- Job: hang a sprung drive unit of a 140 kg indoor robot under its chassis. Two lugs hold each unit's pivot pin, one at either end.
- Datum: the pin's axis, level, 50 mm above the floor.
- Chassis: welded steel plate, 6 mm thick, underside 105 mm above the axis.
- Pin: 12 mm. The lugs of a pair stand 51 mm apart, face to face, and the pin must run true through both.
- Pin keeper: a 3 mm plate on the outer lug's outside face, held by two M5 screws 22 mm apart, 15 mm above the axis.
- Loads at the pin: 1,100 N across it in any direction, 300 N along it.
- Room: 11 mm of thickness, since a tray slides past the inner lugs; at most 30 mm below the axis.
- Wet-wiped floors.
- 1,600 a year.

The sideways thrust decides the thickness, because it bends the lug about its weak axis over the full 105 mm. In 8 mm plate, 44 mm wide, 300 N gives 67 MPa at the chassis. The 1,100 N load adds 45 MPa in the plane of the plate. Mild steel S235 carries the sum with a factor of two, and welds straight to the chassis.

The outline is laser-cut: a 22 mm radius round the pin, straight sides, and a 20 mm wide tab on top. The tab enters a slot in the chassis plate and places the lug for welding. It stops 1 mm below the plate's upper face.

Welding pulls the lugs out of line, so the 12 mm holes of each pair are bored and reamed together afterwards. They are drawn at their finished size: the laser must cut them at 10 mm, or no metal is left to bring them into line. Only the outer lug needs the two M5 threads, but all have them, so one shape serves all four places. Powder coating follows the welding, with threads and bores masked.

The part in FreeCAD (millimetres):

```python
"""Pivot lug."""

import FreeCAD as App
import Part
from FreeCAD import Vector

CASTOR_H = 155
ARM_T = 8
PIVOT_Z = 50
PIN_D = 12
LUG_W = 44
LUG_TAB = 20
KEEPER_RISE = 15
KEEPER_PITCH = 22
CHASSIS_T = 6
CHASSIS_TOP = CASTOR_H + CHASSIS_T

KEEPER_HOLES = [Vector(x, KEEPER_RISE, 0) for x in (-KEEPER_PITCH / 2, KEEPER_PITCH / 2)]


def holes(*patterns):
    """Cylinders from pairs of places and a diameter, along z."""
    return [Part.makeCylinder(diameter / 2, ARM_T + 2, place - Vector(0, 0, 1))
            for places, diameter in patterns for place in places]


shoulder = CASTOR_H - PIVOT_Z
top = CHASSIS_TOP - 1 - PIVOT_Z

sides = Part.makePolygon([
    Vector(LUG_W / 2, 0, 0),
    Vector(LUG_W / 2, shoulder, 0),
    Vector(LUG_TAB / 2, shoulder, 0),
    Vector(LUG_TAB / 2, top, 0),
    Vector(-LUG_TAB / 2, top, 0),
    Vector(-LUG_TAB / 2, shoulder, 0),
    Vector(-LUG_W / 2, shoulder, 0),
    Vector(-LUG_W / 2, 0, 0),
])
arc = Part.Arc(Vector(-LUG_W / 2, 0, 0), Vector(0, -LUG_W / 2, 0), Vector(LUG_W / 2, 0, 0)).toShape()

lug = Part.Face(Part.Wire(sides.Edges + [arc])).extrude(Vector(0, 0, ARM_T))
lug = lug.cut(holes(([Vector(0, 0, 0)], PIN_D), (KEEPER_HOLES, 5)))

result = lug
Part.show(result)
```
